A ball nut 42 mm long is sold without its screw, and this piece stands in for the screw until the customer fits his own. It has to keep 48 loose balls of 3.175 mm in their tracks on a 16.6 mm circle, pass through wiper lips 13.9 mm across at both ends, and stay in by itself through packing and transport. The customer then holds it by hand, square against the end of a screw with a 13.4 mm root, and winds the nut across, so it must slide out with a light push and give the fingers something to hold; 30,000 a year, lightly oiled.

The balls leave a circle of 16.6 - 3.175 = 13.425 mm. A round tube smaller than that would drop out, and a larger one would be hard to push.

So the section is slightly oval, 13.5 x 13 mm. The long axis is 0.075 mm over the circle and springs against the balls. Across the short axis a ball in the raceway can sink only 0.21 mm, so it stays in its track. The long axis also passes the wiper lips with 0.2 mm to spare on each side.

A wall of 0.4 mm in 6063-T6 lets the tube flex; I expect about 5 N to slide it, which a trial fit must confirm. The tube is drawn to its section, sawn to length and deburred, so no further forming is needed. At 55 mm it is 13 mm longer than the nut, which gives the grip.

The model, in build123d:

```python
"""Shipping tube."""

from build123d import *

TUBE_W, TUBE_H, TUBE_WALL = 13.5, 13, 0.4
TUBE_L = 55

with BuildPart() as tube:
    with BuildSketch():
        SlotOverall(TUBE_W, TUBE_H)
        SlotOverall(TUBE_W - 2 * TUBE_WALL, TUBE_H - 2 * TUBE_WALL, mode=Mode.SUBTRACT)
    extrude(amount=TUBE_L)

result = tube.part
```
